- Two of these grip the steel mandrel of a blind rivet in a hand tool; 200,000 a year.
- Datum: the mandrel's axis.
- Mandrels: from 1.45 to 2.95 mm thick. The pair must open to at least 3.0 mm.
- Around them: a greased steel cone, 12° to the axis, that widens from 5.5 to 9 mm and goes on as a 9 mm bore. Pulling the cone back closes the jaws.
- In front: the end of a nosepiece, a cone that falls away 30° off square, up to 4.8 mm across. It stops the jaws at the end of the opening stroke.
- Behind: a wedge with two flat faces, also 30° off square, pushed by a spring with 21 to 26 N.
- Load: 2.25 kN of pull on each jaw, 3.25 kN at worst.
- They wear and are replaced by the user. Steel dust is about.

Teeth, slopes and a tapered back on 200,000 small pieces suit pressed powder: the lower punch forms flat and teeth together. The jaw is sintered and hardened. How long the teeth last is still to be tested.

With friction of 0.1, the cone presses each jaw inward with 2,250 / tan 17.7° = 7 kN. Ten saw teeth, 0.65 mm apart and 0.3 mm deep, turn that into a bite, with their steep faces toward the pull. They lie in a shallow groove that leaves 1.2 mm when the jaws are shut, less than the thinnest mandrel.

The jaw is 12.6 mm long, 2.18 mm high at the tip and 3.45 at the back. Opened for the thickest mandrel, its back stands 4.4 mm off the axis and still fits the bore. The back is rounder than the cone, so that it bears on its middle and not on its edges.

Both ends slope at 30° and are flat, so the angle of contact stays the same at every opening. A narrow skirt spares the press a feather edge along the sides, but not at the tip's rounded corners: there the front slope cuts the skirt away, and with a radius of 1.7 mm the jaw would thin to 0.07 mm between the punches. These two corners therefore have a radius of 2.4 mm, which leaves 0.29 mm.

The part in CadQuery (millimetres):

```python
"""Jaw. Its flat at x = 0, on the mandrel's axis when the jaws are shut; its tip at z = 0, before the ends are set back."""

from math import radians, tan
import cadquery as cq

CONE, SPREADER = 12, 30  # degrees: the case's greased cone off its axis; the slopes that spread the jaws off square
JAW_TIP = 2.15
JAW_HIGH = 3.45
JAW_LENGTH = 13
JAW_RELIEF = 0.25  # the back is rounder than the cone, so that it bears on its middle
SKIRT, SKIRT_OUT, SKIRT_SLOPE, JAW_ENDS, JAW_CORNERS = 0.9, 0.1, 25, (0.15, 0.25), (2.4, 2.9)  # a skirt spares the press a feather edge along the jaw's sides; set-back and radii of its ends, of which the tip's 2.4 spares it one at the corners
JAW_STATIONS = [(JAW_TIP - JAW_RELIEF, 0), (JAW_HIGH - JAW_RELIEF, (JAW_HIGH - JAW_TIP) / tan(radians(CONE))), (JAW_HIGH - JAW_RELIEF, JAW_LENGTH)]
GROOVE_R, GROOVE_DEPTH, TEETH, FIRST_TOOTH, TOOTH_PITCH, TOOTH_DEPTH, TOOTH_FACE = 1.8, 0.6, 10, 1.9, 0.65, 0.3, 10  # sharp saw teeth; their steep faces look to the back
SLOPE = tan(radians(SPREADER))


def mirrored(corners):
    """The corners of one side, and those of the other."""
    return corners + [(x, -y) for x, y in reversed(corners)]


def turned(profile):
    return cq.Workplane("XZ").polyline(profile).close().revolve(360, (0, 0, 0), (0, 1, 0))


def jaw_plan():
    """The jaw's outline, seen square to its flat."""
    (tip, _), (back, shoulder), _ = JAW_STATIONS
    side = [(JAW_ENDS[0], tip + SKIRT_OUT), (shoulder, back + SKIRT_OUT), (JAW_LENGTH - JAW_ENDS[1], back + SKIRT_OUT)]
    return (
        cq.Workplane(cq.Plane(origin=(0, 0, 0), xDir=(0, 0, 1), normal=(1, 0, 0)))
        .polyline(mirrored(side)).close()
        .extrude(JAW_HIGH + 1)
        .edges("|X").edges(">>Z[1]").fillet(5)
        .edges("|X").edges("<Z").fillet(JAW_CORNERS[0])
        .edges("|X").edges(">Z").fillet(JAW_CORNERS[1])
    )


root, face, rise = GROOVE_R + TOOTH_DEPTH, TOOTH_DEPTH * tan(radians(TOOTH_FACE)), tan(radians(SKIRT_SLOPE))
teeth = [(r, FIRST_TOOTH + k * TOOTH_PITCH + z) for k in range(TEETH) for r, z in ((GROOVE_R, 0), (root, face))]

# the skirt
sections = []
for r, z in JAW_STATIONS:
    corners = [(SKIRT + (r + SKIRT_OUT) * rise, 0), *mirrored([(SKIRT - rise, r + SKIRT_OUT + 1), (0, r + SKIRT_OUT + 1)])]
    sections.append(cq.Wire.makePolygon([cq.Vector(x, y, z) for x, y in corners], close=True))
jaw = cq.Workplane(obj=cq.Solid.makeLoft(sections, True))

# the back
jaw = jaw.union(turned([(0, 0), *JAW_STATIONS, (0, JAW_LENGTH)]).translate((JAW_RELIEF, 0, 0)))

# flat slopes at both ends: the nosepiece and the pusher wedge the jaws apart on them
slopes = (
    cq.Workplane("XZ")
    .polyline([(0, JAW_TIP * SLOPE), (JAW_TIP, 0), (JAW_HIGH + 1, 0), (JAW_HIGH + 1, JAW_LENGTH + SLOPE), (0, JAW_LENGTH - JAW_HIGH * SLOPE)])
    .close()
    .extrude(JAW_HIGH, both=True)
)
jaw = jaw.intersect(slopes).intersect(jaw_plan())

groove = turned([(0, 0), (root, 0), (root, FIRST_TOOTH - TOOTH_PITCH + face), *teeth, (root, JAW_LENGTH), (0, JAW_LENGTH)])
jaw = jaw.cut(groove.translate((GROOVE_DEPTH - GROOVE_R, 0, 0)))

result = jaw
```
